Please design the roof of a racing quadcopter. The pilot straps a battery and camera on it, 0.36 kg together, and pulls up to 8 g.

Datum: the aircraft's centre, y forward, heights from the roof's underside.
- It rests on eight M3 standoffs at (±16.25, 65), (±16.25, ±27.5) and (±11.75, -82.5).
- Two camera plates, 2 mm thick at x ±10.5, each send up a tab 4.4 mm long at y 61.3, which should slip in. From y 74 forward the plates themselves rise past the roof.
- The flight camera pivots at y 61, 12.5 mm below. Its lens, up to 14.6 mm across, reaches 26.4 mm from the pivot and tilts up to 45°, through the roof's plane.
- Two 4.5 mm battery leads rise through the roof behind y -68, near the centre line.

Straps go round the edges. 2,000 a year, outdoors, as light as the load allows.

The payload presses with 0.36 x 9.81 x 8 = 28 N, at worst midway between screw rows 55 mm apart. I use 2 mm 7075-T6 and take 1 mm out of the underside in three pockets, 26 mm wide, between the rows of screws. That saves 7 g, and the pocketed section still sees only 35 MPa.

The pockets are milled first, and in the same setting a V-cutter follows the line of the outline, which chamfers its lower edges. Then the sheet is turned over for the outline, tumbled and anodised. The outline has a 0.4 mm chamfer on its upper and lower edges alike, because the straps turn under the roof round the lower ones, and edges that are only tumbled can cut the straps.

A notch at the nose widens forward to nearly 20 mm and lets the lens rise. The tail notch is 11.6 mm wide at its root and opens rearward, so the plate comes off without unsoldering the leads. Slots of 2.1 x 4.5 mm give the tabs 0.1 mm of play.

The model, in CadQuery:

```python
"""Top plate."""

import cadquery as cq

CORNERS = [(-1, 1), (1, 1), (1, -1), (-1, -1)]  # front left, front right, rear right, rear left
POST_X, POST_Y = 16.25, 27.5  # the four standoffs on the arms
NOSE_POST_Y = 65
TAIL_POST_X, TAIL_POST_Y = 11.75, -82.5
M3_CLEAR = 3.2
TOP_T = 2
TOP_OUTLINE = [(0, 62.2, 0), (7.2, 62.2, 6), (9.8, 73.3, 1), (13.5, 73.3, 3), (20, 66.5, 4), (20, 34, 20), (21.2, 24, 20), (19.6, 13, 20), (19.6, -13, 20),
               (21.2, -24, 20), (20, -36, 20), (20, -64, 20), (15, -87.8, 5), (7, -87.8, 2), (5.8, -68, 5), (0, -68, 0)]
TOP_POCKETS, TOP_POCKET_W, TOP_POCKET_DEPTH = [(43, 22), (0, 46), (-47.5, 31)], 26, 1  # y, length: in the underside, between the rows of screws
TOP_CHAMFER = 0.4  # on the outline's upper and lower edges: the straps turn round both
WINDOW_R = 3
TAB_Y = 61.3
TAB_L = 4.4
TAB_RELIEF = 1.2
TAB_PLAY = 0.1
CAMERA_W = 19
SIDE_T = 2
SIDE_X = (CAMERA_W + SIDE_T) / 2


def four(x, y):
    return [(a * x, b * y) for a, b in CORNERS]


ARM_POSTS = four(POST_X, POST_Y)
END_POSTS = [(a * POST_X, NOSE_POST_Y) for a in (-1, 1)] + [(a * TAIL_POST_X, TAIL_POST_Y) for a in (-1, 1)]


def whole(half):
    """A right half, from the centre line to the centre line, with its mirror image."""
    right = [p for p in half if p[0] or p[2]]
    return right + [(-x, y, r) for x, y, r in reversed(right) if x]


def rounded(corners):
    """A polygon of (x, y, corner radius)."""
    points = [p[:2] for p in reversed(corners)]
    outline = cq.Sketch().polygon(points + points[:1])
    for x, y, radius in corners:
        if radius:
            outline = outline.reset().vertices(cq.selectors.NearestToPointSelector((x, y, 0))).fillet(radius)
    return outline.reset()


def tab_slots(play, *rows):
    """Slots for the side plates' tabs, with a relief at each corner."""
    width, length = SIDE_T + TAB_PLAY, TAB_L + play
    centres = [(a * SIDE_X, y) for a in (-1, 1) for y in rows]
    reliefs = [(x + dx, y + dy) for x, y in centres for dx, dy in four(width / 2, (length - TAB_RELIEF) / 2)]
    return (
        cq.Sketch()
        .push(centres)
        .rect(width, length)
        .reset()
        .push(reliefs)
        .circle(TAB_RELIEF / 2)
        .reset()
        .clean()
    )


plate = (
    cq.Workplane("XY")
    .placeSketch(rounded(whole(TOP_OUTLINE)))
    .extrude(TOP_T)
    .faces("|Z")
    .edges()
    .chamfer(TOP_CHAMFER)
)
plate = plate.cut(cq.Workplane("XY").placeSketch(tab_slots(TAB_PLAY, TAB_Y)).extrude(TOP_T))

for y, length in TOP_POCKETS:
    pocket = (
        cq.Workplane("XY")
        .box(TOP_POCKET_W, length, TOP_POCKET_DEPTH, centered=(True, True, False))
        .edges("|Z")
        .fillet(WINDOW_R)
        .translate((0, y, 0))
    )
    plate = plate.cut(pocket)

plate = plate.cut(cq.Workplane("XY").pushPoints(ARM_POSTS + END_POSTS).circle(M3_CLEAR / 2).extrude(TOP_T))

result = plate
```
